The part is the pressure-bearing body of an expulsion fuse for 15 kV, between two metal end fittings.

Datum: its lower end, on the axis.
1. Inside it is a fibre liner, 17 mm outside and 245 mm long, which gives off gas when an arc burns in it. The peak pressure at 10 kA has not been measured.
2. The lower fitting covers 6.5 to 36.5 mm above the datum, the upper one the top 35 mm. Both will be bored to suit, up to 26 mm.
3. Each fitting is also held by radial spring pins, 3 mm thick: two at 17 mm, 60 degrees either side of the front, and three at 228 mm, at the same angles and at the back. No gas may escape past them.
4. A stick pushes sideways with 200 N, which bends the body with up to 11 N m.
5. Sun and rain. 30,000 a year.

It has to insulate and hold a burst of gas, so I use glass roving in epoxy. The glass is wound wet straight onto the liner and cured there. That leaves no gap, and the liner is backed everywhere when the pressure comes.

With 25 mm outside and 17 mm inside the wall is 4 mm. Each 10 MPa at the glass's bore causes 10 x (25² + 17²) / (25² - 17²) = 27 MPa of hoop stress. An interruption test has to show the real peak. Bending is minor: 11 N m on 1,206 mm³ is about 9 MPa.

The outside is a plain cylinder, which needs no tooling beyond the mandrel and lets both fittings slide on and be bonded. The five pin holes are drilled blind, 2 mm deep. Half the wall stays whole behind each pin, so the pins hold without opening a path for gas. Paint protects the epoxy from sunlight.

The part in FreeCAD (millimetres):

```python
"""Fuse tube."""

import FreeCAD as App
import Part
from FreeCAD import Vector

TUBE_D, TUBE_FROM, TUBE_TO = 25, -177, 68
LINER_D = 17
PIN_D = 3
PIN_L = 6
PIN_GRIP = 2  # the holes end blind, half way through the glass wall
UPPER_PIN_Z, UPPER_PINS, LOWER_PIN_Z, LOWER_PINS = 51, (-60, 60, 180), -160, (-60, 60)
PIN_R = TUBE_D / 2 - PIN_GRIP + PIN_L


def sleeve(outer, bore, length):
    return Part.makeCylinder(outer / 2, length).cut(Part.makeCylinder(bore / 2, length))


def pin_seats(z, angles):
    """The outer ends of a ferrule's radial pins."""
    seat = App.Placement(Vector(PIN_R, 0, z), App.Rotation(Vector(0, 1, 0), 90))
    return [App.Placement(Vector(0, 0, 0), App.Rotation(Vector(0, 0, 1), angle)) * seat for angle in angles]


TUBE_PINS = pin_seats(UPPER_PIN_Z - TUBE_FROM, UPPER_PINS) + pin_seats(LOWER_PIN_Z - TUBE_FROM, LOWER_PINS)

tube = sleeve(TUBE_D, LINER_D, TUBE_TO - TUBE_FROM)
pin_hole = Part.makeCylinder(PIN_D / 2, PIN_L, Vector(0, 0, -PIN_L))
tube = tube.cut([pin_hole.transformed(seat.toMatrix()) for seat in TUBE_PINS])

result = tube
Part.show(result)
```
